Requirements for the backbone of a robot vacuum's brush roller:

- A sleeve with four soft blades is moulded on to its outside and must stay fast. Grooves in the sleeve reach in to a radius of 10 mm and need 1 mm of rubber under them.
- End caps carry the bearings and the drive. Their flanges stand 140 mm apart and close on the ends of this piece; their plugs, 8 mm long, will be fitted to whatever opening it offers and bonded there.
- The roller turns at 900 rpm. A jam puts 0.2 N m through it, and a lump under the brush 10 N at mid-length.
- It may bend by no more than 0.2 mm.
- It should be light, as the roller rides on its own bristles.

The maker builds 100,000 robots a year, with one roller each.

Rubber 1 mm thick under grooves at radius 10 sets the outside at 18 mm. The rest follows from stiffness and weight. With a 14 mm bore the wall is 2 mm, and 10 N at the middle bends it by 10 × 140³ / (48 × 2,200 × 3,270) = 0.08 mm. The jam torque gives only 0.3 MPa of shear. A solid rod would be more than twice as heavy for no use.

A plain tube does all this, so it is sawn from extruded ABS, 140 mm long. Moulding it would need a long core with draft: half a degree over 140 mm takes 1.2 mm from a 2 mm wall. Extruded tube keeps the same bore at both ends, and one size of plug fits either.

ABS also bonds to a suitable soft elastomer moulded over it, and takes glue at the caps. There are no keys or holes.

Moulding the sleeve loads the tube far more than the brush ever does. A pressure of only 10 MPa round it gives 2 × 10 × 9² / (9² − 7²) = 51 MPa at the bore, and ABS yields at about 40 MPa. Empty, the tube would be crushed, so it must sit on a close-fitting steel mandrel while the sleeve is moulded. The straight, open bore lets the mandrel out again.

CAD program (build123d, mm):

```python
"""Roller core."""

from build123d import *

DRAFT = 0.6
CORE_D = 18
CORE_BORE = 14
CORE_X = (-67, 73)


def disc(d, at=(0, 0)):
    return Face(Wire.make_circle(d / 2, Plane((*at, 0))))


def ring(outer, inner, at=(0, 0)):
    return disc(outer, at) - disc(inner, at)


def prism(sketch, a, b, draft=DRAFT, axis="z"):
    """The sketch, drawn at level a of the axis and extruded to level b; it narrows on the way, or widens if the draft is negative."""
    plane, sign = {"z": (Plane.XY, 1), "x": (Plane.YZ, 1), "y": (Plane.XZ, -1)}[axis]
    start, way, solids = plane.offset(sign * a), plane.z_dir * sign * (b - a), []
    for face in (f for part in (sketch if isinstance(sketch, list) else [sketch]) for f in part.faces()):
        solid = Solid.extrude(start * face, way)
        flanks = [f for f in solid.faces() if abs(f.normal_at().dot(plane.z_dir)) < 0.5]
        solids.append(solid.draft(flanks, Plane(start.origin, z_dir=way), draft) if draft else solid)
    return solids


def boss(sketch, a, b, draft=DRAFT, axis="z"):
    add(prism(sketch, a, b, draft, axis))


outer = CORE_D
inner = CORE_BORE
length = CORE_X[1] - CORE_X[0]

with BuildPart() as piece:
    boss(ring(outer, inner), 0, length, 0)

result = piece.part
```
